The scrubbing deck of a floor cleaner rides on two parallel arms, one above the other. A pair of these plates hangs the arms' rear pivots from the chassis. Datum: the lower pivot's axis.

- Two 10 mm pins: one at the datum, one 68 mm above it.
- The chassis' flat steel underside lies 101 mm above the datum and ends 40 mm ahead of it.
- The arms, with their play, take up 123.6 mm between the two plates.
- Load on each plate with the deck raised: 480 N rearward at the lower pin, 130 N forward at the upper, 100 N down.
- In use the pads drag sideways: 75 N at each pin, all on one plate.
- Splashed with detergent.
- 800 a year.

The sideways drag decides the thickness. It bends the plate about its root with 75 N × (33 + 101) mm = 10 N m. A 4 mm plate, 64 mm wide at the root, sees 59 MPa. At 2 mm it would reach 235 MPa, the yield of S235.

Fore and aft the plate works on edge. There 44 N m gives only 16 MPa, so it can taper from 64 mm at the chassis to 36 mm below the lower pin, with 14 mm corners.

It is flat, so a laser cuts it complete with both pivot holes, and their 68 mm spacing needs no jig. The holes are 10.3 mm, which leaves a coated plate room for the pin. S235 welds straight to the chassis' underside and is powder coated with it.

CAD program (build123d, mm):

```python
"""Lift cheek. x runs rearward and z up; the brief's datum, the lower pivot's axis, lies at x = -85, z = 140."""

from build123d import *

UP = (0, 0, 1)
REAR = (1, 0, 0)
RIGHT = (0, 1, 0)
PIN_PLAY = 0.3
FLOOR_Z = 245
CHASSIS_T = 4
ARM_X = -85
ARM_Z = (140, 208)
ARM_T = 4
ARM_PIN = 10


def at(x, y, z, way=UP, x_dir=None):
    """A place whose z points along way: for a screw, out of the work."""
    return Plane((x, y, z), x_dir or (RIGHT if abs(Vector(way).normalized().X) > 0.99 else Vector(REAR) - Vector(way).normalized() * Vector(way).normalized().X), way).location


def outline(corners, grow=0):
    """A face from corners (u, v) or (u, v, radius), grown by grow all round."""
    with BuildSketch() as sketch:
        Polygon(*[c[:2] for c in corners], align=None)
        for u, v, radius in [c for c in corners if len(c) > 2 and c[2]]:
            fillet(sketch.vertices().sort_by_distance((u, v, 0))[0], radius)
        if grow:
            offset(amount=grow)
    face = sketch.face()
    return face if face.normal_at().Z > 0 else -face


def across(face, half=300, y=0):
    """A side view (x, z) drawn out to both sides of y."""
    return Solid.extrude(Plane.XZ.offset(half - y) * face, (0, 2 * half, 0))


def rod(place, d, length):
    """A cylinder that stands on a place."""
    return Solid.make_cylinder(d / 2, length, Plane(place))


def holes(places, d, depth, above=0.0):
    """Holes in the part being built, from each place down into the work."""
    add([rod(place * Pos(0, 0, -depth), d, depth + above) for place in places], mode=Mode.SUBTRACT)


with BuildPart() as part:
    top = FLOOR_Z - CHASSIS_T
    add(across(outline([(ARM_X - 32, top), (ARM_X - 18, ARM_Z[0] - 18, 14), (ARM_X + 18, ARM_Z[0] - 18, 14), (ARM_X + 32, top)]), ARM_T / 2))
    holes([at(ARM_X, ARM_T / 2, z, RIGHT) for z in ARM_Z], ARM_PIN + PIN_PLAY, ARM_T)

result = part.part
```
